At the front of a toy robot, left and right, sits a piece that gets under the opponent so that the spinning weapon can reach it. It's knocked off in fights and put back by hand.

Measured forward from the robot's front face and up from the floor:
- The opponent's front edge has its underside 0.6 mm above the floor; about 1.1 N may ride up on the piece.
- The weapon sweeps to 19 mm ahead of the face, and this piece must lead it.
- One steel stud, shank 3 x 1.8 mm, holds it to a magnet with about 1.3 N, at height 6.5 mm in the piece's middle. The stud's 6 x 0.6 mm head lies in a recess of the face, 11 mm wide and 0.6 mm deep, with 30° flanks at its sides. The recess is closed above, at height 9.5 mm, and open below.
- Free width is 16 mm either side of the stud.

Quantity: 300,000 a year.

To slip under an edge at 0.6 mm, the tip has to be a feather. It lies 0.05 mm off the floor and is 0.45 mm thick, so its top is at 0.5 mm. That leaves 0.1 mm, which is tight and has to be tried with real mouldings. When the opponent rides up, the tip settles on the floor and carries the weight there.

The piece reaches 21 mm forward, 2 mm past the weapon. Two tines, each 10.5 mm wide with a 4.8 mm gap, spread over 25.8 mm and rise in a ramp to the back plate. They are hollow underneath, with sides of 1.2 mm, to avoid sink marks and weight. The back plate is 3.3 mm thick; solid, it would be nearly three times the sides and would sink. So the tines' hollows run back into it, to 1.4 mm from its rear face and from its top. Only the middle, about 7 mm wide, stays solid, round the stud; it may still sink a little above the stud.

ABS takes the knocks. The back has a hole for the stud and two tapered keys that stop the piece turning about its single stud. Hole and keys face backward while the tines are cored from below, so the mould needs one slide. Four small ears on top imitate hinges.

CAD program (OpenSCAD, mm):

```openscad
// Fork pair. x from the robot's front face, y from the pair's middle.

$fn = 96;

DRAFT = 0.6;  // on every moulded face deeper than LAND
LAND = 3;
BOTH = [1, -1];
LIP = 0.45;
FORK_LOW = 0.05;
RIB = 1.2;
STUD_D = 3;
STUD_L = 1.8;
STUD_HEAD = [6, 0.6];
KEY_W = 11;
KEY_H = 6;
KEY_FLANK = 30;
W_HALF_L = 32;
FORK_TIP = 53;
TINE_W = 10.5;
TINE_GAP = 4.8;
FRONT_MAGNET_Z = 6.5;
FORWARD = [90, 0, 90];  // lays z along +x, and y up
eps = 0.01;

tip = FORK_TIP - W_HALF_L;
half = TINE_W + TINE_GAP / 2;
low = FRONT_MAGNET_Z - KEY_H / 2;
top = 11;

// A block drawn from z0 to z1; deeper than LAND it narrows toward z1 by the draft.
module block(x0, x1, y0, y1, z0, z1, draft = undef) {
    depth = abs(z1 - z0);
    angle = is_undef(draft) ? (depth > LAND + 0.001 ? DRAFT : 0) : draft;
    inset = depth * tan(angle);
    w = abs(x1 - x0);
    h = abs(y1 - y0);
    translate([(x0 + x1) / 2, (y0 + y1) / 2, z0])
        mirror([0, 0, z1 < z0 ? 1 : 0])
            linear_extrude(height = depth, scale = [1 - 2 * inset / w, 1 - 2 * inset / h])
                square([w, h], center = true);
}

// A side view (x, z) drawn across from y0 to y1.
module across(points, y0, y1) {
    translate([0, max(y0, y1), 0])
        rotate([90, 0, 0])
            linear_extrude(height = abs(y1 - y0))
                polygon(points);
}

// Two tapered pads beside a stud's head, on an armour's back at z = 0.
// They keep it level, and ride out under a blow.
module armour_key() {
    for (s = BOTH)
        block(s * (STUD_HEAD[0] / 2 + 0.3), s * KEY_W / 2, -KEY_H / 2, KEY_H / 2,
              0, 0.05 - STUD_HEAD[1], KEY_FLANK);
}

// The same on a flat land, for a back that leans or stands off.
module armour_land() {
    block(-KEY_W / 2, KEY_W / 2, -KEY_H / 2, KEY_H / 2, 0, 1);
    armour_key();
}

module stud_hole() {
    r = STUD_D / 2 - 0.015;
    rotate_extrude()
        polygon([[0, -eps], [r + 0.2, -eps], [r + 0.2, 0], [r, 0.2],
                 [r, STUD_L + 0.1], [0, STUD_L + 0.1]]);
}

module seat() {
    translate([0, 0, FRONT_MAGNET_Z]) rotate(FORWARD) children();
}

module tine(s) {
    intersection() {
        across([[2, low], [2, top], [4.6, top], [5.5, 9.5], [tip, FORK_LOW + LIP],
                [tip, FORK_LOW], [tip - 5, FORK_LOW]], -half - eps, half + eps);
        block(1, tip + 1, s * TINE_GAP / 2, s * half, 0, 13);
    }
}

// hollow underneath, back into the plate to a wall of 1.4
module hollow(s) {
    intersection() {
        across([[1, 0], [1, top - 1.4], [2.8, top - 1.4], [tip - 1.6, 0]], -half, half);
        block(1.4, tip - 2.5, s * (TINE_GAP / 2 + RIB), s * (half - RIB), 0, 13);
    }
}

module hinge_ears(s) {
    for (y = [TINE_GAP / 2 + 0.4, half - 0.4 - RIB])
        across([[0.3, top - 0.5], [1, top + 1.5], [3.4, top + 1.5], [4.5, top - 0.5]],
               s * y, s * (y + RIB));
}

difference() {
    union() {
        block(0, 3.3, -half, half, low, top);
        for (s = BOTH) {
            tine(s);
            hinge_ears(s);
        }
        seat() armour_land();
    }
    for (s = BOTH) hollow(s);
    seat() stud_hole();
}
```
